- Centres the upper part of a film reel on a fixed upright rod, and turns with the reel.
- Reel core: cardboard, 50 mm in bore. It is lowered over this part from above, often a little askew.
- Rod: ends in a journal 10 mm in diameter and 24 long, above a shoulder of 12.7. A washer 12 across is screwed on the journal's end.
- Turns at up to about 250 rpm, with up to 90 N sideways when the machine stops dead.
- A larger loose adapter for wider cores will be set on top; it needs a flat to lie on and a round rim to centre it.
- No lubrication, some dust.
- 300 a year.

Acetal runs dry on steel, so the part can be its own bearing. 90 N on a 10 mm journal over 23.6 mm is 0.4 MPa, and the speed is low. A ball bearing would add parts for nothing. At this number it is turned from bar.

The bore is 10.3. The length of 23.6 leaves 0.4 between the rod's shoulder and the washer, so tightening the screw can't clamp it.

The rim is 48 across and 10 high, which gives a 50 mm core 2 mm of play to slip over. Above it a taper runs in to 26 at the top and leads a core that comes down askew. The top is flat, from the bore out to 26, and carries the adapter; the straight rim centres it. A 1 mm chamfer at the lower edge lets the core slide off again without catching.

The model, in build123d:

```python
"""Top cone."""

from build123d import *

SLIM_D = 48
ROD_JOURNAL = 24
CONE_BORE = 10.3
CONE_FLOOR = ROD_JOURNAL - 0.4
CONE_RIM, CONE_TIP_D = 10, 26  # height of the straight rim, diameter of the flat top


def turned(*corners):
    """Half the section of a round piece about z, through (diameter, z) corners; a third number chamfers that corner."""
    with BuildSketch(Plane.XZ) as sketch:
        Polygon(*[(corner[0] / 2, corner[1]) for corner in corners], align=None)
        for corner in corners:
            if len(corner) > 2:
                chamfer(sketch.vertices().sort_by_distance((corner[0] / 2, corner[1], 0))[0], corner[2])
    return sketch.sketch


with BuildPart() as cone:
    revolve(turned((CONE_BORE, 0), (SLIM_D, 0, 1), (SLIM_D, CONE_RIM), (CONE_TIP_D, CONE_FLOOR), (CONE_BORE, CONE_FLOOR)))

result = cone.part
```
